- Holds the distance sensor in the nose of a self-driving turf-care robot and closes the opening around it.
- Datum: the ground, the robot's centre line and the front face of the bumper tube.
- Bumper tube: 25 deep, 50 high, underside 40 above ground. Two 4.9 mm holes in its underside, 26 either side of centre and 12.5 behind its front face.
- Opening in the outer skin: 88 wide with a round top, radius 44, centred 56 above ground. The skin is 4 thick; its inner face stands 60 ahead of the tube at the top of the opening, and curves back lower down. Skin and tube move together.
- Sensor: body 25 diameter and 18 long, front flange 30 x 2, looking straight ahead 66 above ground. Its 4 mm cable comes down 6 mm ahead of the tube.
- The nose reaches 65 ahead of the tube and should take knocks first. Keep everything at least 30 above ground.
- Rain, sun, rubber dust. 60 a year.

The part is a hood that fills the opening, carries the sensor and hangs on the tube. At 60 a year a mould would not pay, so it is printed in PA12, which also allows the closed front, the hollow back and the tongue in one piece.

The outline follows the opening with 1 mm all round: 86 wide, with a top radius of 43. Walls and front are 2.5 mm. The front face stands 36.3 ahead of the tube, so the sensor's flange stays almost 27 behind the tip of the nose. It also leaves 18 mm behind the sensor's body for the cable to bend.

A hood that ends at this front face does not close the opening: at the top it stops 24 mm short of the skin's inner face (60 - 36.3), and rain and dust get in round it. So the sides and the round top run on ahead of the front face as a brim, and end within the skin's thickness: 62 ahead of the tube at the top, and less lower down, where the brim's edge follows the skin back on a radius of 40. Only the 1 mm round the outline stays open. The brim has no floor, so water runs out of it. It leaves the sensor a clear view to 52 degrees from its axis, about what the skin's own edge allows. The tip of the nose still takes knocks first, but it stands only 3 mm ahead of the brim: a blow that bends the skin further can crack the brim.

The sensor is glued into a 25.2 mm bore. A slot 10 wide in the top, open to the rear, lets the cable in.

A 3 mm tongue, 72 x 24, runs back under the tube. Two 5 mm holes match those in the tube and take blind rivets from below. The front's lower edge is rounded by 2.

CAD program (build123d, mm):

```python
"""Sensor bezel. z = 0 is the ground and x = 0 the centre line; the nose points to -y, and the tube's front face is at y = BUMPER_FRONT."""

from build123d import *

RIM_Z = 40
NOTCH_R, NOTCH_Z = 44, 56
BUMPER = (25, 50)
BUMPER_FRONT = -790
RIVET_TAB_T = 3
BEZEL_DEPTH, BEZEL_WALL, BEZEL_RIVET_X, SONAR_D, SONAR_Z = 36, 2.5, 26, 25, 66
SKIN_REACH, SKIN_Z, SKIN_R = 62, 42, 40  # middle of the skin's thickness at the opening: reach ahead of the tube, lowest height, radius between them
UP = (Align.CENTER, Align.CENTER, Align.MIN)


def stand(point, up, x=None):
    """A place at that point whose z points up that way."""
    return Location(Plane(origin=point, x_dir=x, z_dir=up))


BEZEL_RIVET_Y = BUMPER_FRONT + BUMPER[0] / 2


def arch(radius, foot):
    """A round-topped outline like that of the opening, seen from the front; foot is the height of its lower edge."""
    with BuildSketch() as sketch:
        with BuildLine():
            Polyline((-radius, NOTCH_Z), (-radius, foot), (radius, foot), (radius, NOTCH_Z))
            ThreePointArc((radius, NOTCH_Z), (0, NOTCH_Z + radius), (-radius, NOTCH_Z))
        make_face()
    return sketch.sketch


radius, foot, back = NOTCH_R - 1, RIM_Z - RIVET_TAB_T, BUMPER_FRONT - 0.3
with BuildPart() as brim:  # sides and round top run on ahead of the front, and end within the skin's thickness
    extrude(Plane.XZ.offset(BEZEL_DEPTH - back) * arch(radius, foot), BEZEL_DEPTH, dir=(0, -1, 0))
    extrude(Plane.XZ.offset(BEZEL_DEPTH - back) * arch(radius - BEZEL_WALL, 0), BEZEL_DEPTH, dir=(0, -1, 0), mode=Mode.SUBTRACT)
    with BuildSketch(Plane.YZ.offset(-NOTCH_R)):
        with Locations((BUMPER_FRONT - SKIN_REACH, SKIN_Z)):
            RectangleRounded(100, 100, SKIN_R, align=(Align.MIN, Align.MIN))  # only its lower front corner trims the brim
    extrude(amount=2 * NOTCH_R, mode=Mode.INTERSECT)
with BuildPart() as bezel:
    extrude(Plane.XZ.offset(-back) * arch(radius, foot), BEZEL_DEPTH, dir=(0, -1, 0))
    fillet(bezel.faces().sort_by(Axis.Y)[0].edges().sort_by(Axis.Z)[0], 2)
    add(brim.part)
    extrude(Plane.XZ.offset(-back) * arch(radius - BEZEL_WALL, RIM_Z), BEZEL_DEPTH - BEZEL_WALL, dir=(0, -1, 0), mode=Mode.SUBTRACT)
    with Locations((0, back + 11, foot)):
        Box(2 * BEZEL_RIVET_X + 20, 24, RIVET_TAB_T, align=UP)  # tongue under the perimeter tube
    with Locations((-BEZEL_RIVET_X, BEZEL_RIVET_Y, RIM_Z), (BEZEL_RIVET_X, BEZEL_RIVET_Y, RIM_Z)):
        Cylinder(2.5, 10, mode=Mode.SUBTRACT)
    with Locations(stand((0, back - BEZEL_DEPTH, SONAR_Z), (0, 1, 0))):
        Cylinder(SONAR_D / 2 + 0.1, 10, mode=Mode.SUBTRACT)
    with Locations((0, back, NOTCH_Z + radius)):
        Box(10, 20, 20, mode=Mode.SUBTRACT)  # way for the sensor's cable

result = bezel.part
```
